- The turning table under a roll of labels that lies flat on a labelling machine.
- Roll: up to 300 mm across on a 76 mm core, 6 kg. Its underside must be carried right out to its edge.
- Upright spindle: 16 mm diameter.
- Above the disc sits a hub with three M4 threads at 17 mm radius. Below it a 96 mm brake drum has matching holes; the screws come up through the drum.
- Turns with the web and stops between labels.
- Dry room; the operator's hands touch it at every roll change.
- 200 a year.

A flat acrylic disc, laser-cut in one pass, needs no further work: the laser leaves a smooth edge for the hands. It is 340 mm across, so the largest roll keeps a 20 mm margin.

Hub and drum clamp the middle, and the roll's weight bends what stands outside the drum. Spread over the roll's area, 60 N gives about 3.4 N m at the drum's edge. With 5 mm of thickness that is 3,440 / (π × 96 × 5² / 6) = 2.7 MPa, low for acrylic.

Six 70 mm holes at 115 mm radius take out about a quarter of the disc's mass. They leave ribs 45 mm wide between them and a 20 mm rim outside.

The centre hole is 16.5 mm. The hub centres on the spindle, so the disc only has to clear it. Three 4.5 mm holes pass the M4 screws.

CAD program (CadQuery, mm):

```python
"""Reel disc."""

import math
import cadquery as cq


def polar(radius, angle, centre=(0, 0)):
    return (centre[0] + radius * math.cos(math.radians(angle)), centre[1] + radius * math.sin(math.radians(angle)))


def ring(radius, count, first=0, centre=(0, 0)):
    return [polar(radius, first + k * 360 / count, centre) for k in range(count)]


CLEAR = {3: 3.4, 4: 4.5, 5: 5.5, 6: 6.6, 8: 9, 12: 13, 16: 17}
REEL_D = 340
DISC_T = 5
REEL_HOLES, REEL_HOLE_D = ring(115, 6, 7), 70
DISC_SCREWS = ring(17, 3, 90)
SPINDLE_D = 16


def disc(shape, thickness, hole=SPINDLE_D + 0.5):
    """A flat piece on a spindle, with the three holes that screw it to its hub."""
    return (
        shape.extrude(thickness)
        .cut(cq.Workplane("XY").circle(hole / 2).extrude(thickness))
        .cut(cq.Workplane("XY").pushPoints(DISC_SCREWS).circle(CLEAR[4] / 2).extrude(thickness))
    )


shape = (
    cq.Workplane("XY")
    .circle(REEL_D / 2)
    .pushPoints(REEL_HOLES)
    .circle(REEL_HOLE_D / 2)
)

result = disc(shape, DISC_T)
```
